An air cylinder moves a push rod through a small ball bearing, so that the rod can turn with the knife. The bearing lies in a cup on the rod's upper end. Your piece closes the cup and passes on the upward pull, at most 105 N.

Datum: the cup's rim and axis. The cup has an outside thread, M20 x 1, 6 mm long from the rim down. The bearing is 16 mm in diameter, lies 0.05 mm below the rim, and can float 0.25 mm to any side. Only its outer ring may be touched; the inner ring is 8.5 mm across. The cylinder's rod, 8 mm, comes out through the middle.

The cylinder's body is 5.4 mm above the rim, and a motor's side stands 13.6 mm from the axis. The piece is fitted between them, so it must be tightened from the side. 300 a year.

It is a ring nut with a lip, turned, bored and threaded in one chucking so that thread and lip are square to each other. Stainless steel 303 turns well and needs no plating in the fine thread.

The lip seats on the cup's rim, so the bearing keeps its 0.05 mm of play however hard the cap is tightened. Its 13.5 mm hole laps the outer ring by at least 1 mm at full float, and stays clear of the inner ring and the rod. At 2.5 mm thick, the lip carries 105 N at under 1 MPa in shear, and leaves 2.9 mm to the cylinder.

The outside is 24 mm, 1.6 mm from the motor. Two flats, 22 mm apart, let a thin spanner in from the side. A relief of 1.6 mm behind the lip gives the thread a run-out.

CAD program (FreeCAD, mm):

```python
"""Swivel cap. M20 x 1; it seats on the cup's rim and shuts the swivel bearing in. A spanner turns it from the side."""

import FreeCAD as App
import Part
from FreeCAD import Vector

CUP_BORE = 13.5
CAP_D = 24
CAP_THREAD = 20
CAP_DEEP = 6
CAP_LIP = 2.5
CAP_RELIEF = 1.6
CAP_AF = 22
SIDES = (-1, 1)


def block(x, y, z):
    corner = Vector(min(x), min(y), min(z))
    return Part.makeBox(abs(x[1] - x[0]), abs(y[1] - y[0]), abs(z[1] - z[0]), corner)


def turned(profile):
    """Revolves a profile of (radius, z) about z."""
    points = [Vector(radius, 0, z) for radius, z in profile]
    face = Part.Face(Part.makePolygon(points + points[:1]))
    return face.revolve(Vector(0, 0, 0), Vector(0, 0, 1), 360)


r, thread, relief = CAP_D / 2, CAP_THREAD / 2, CAP_THREAD / 2 + 0.1
cap = turned([(thread, -CAP_DEEP), (r, -CAP_DEEP), (r, CAP_LIP), (CUP_BORE / 2, CAP_LIP), (CUP_BORE / 2, 0), (relief, 0), (relief, -CAP_RELIEF), (thread, -CAP_RELIEF)])
for side in SIDES:
    cap = cap.cut(block((side * CAP_AF / 2, side * CAP_D), (-r, r), (0, CAP_LIP)))

result = cap.removeSplitter()
Part.show(result)
```
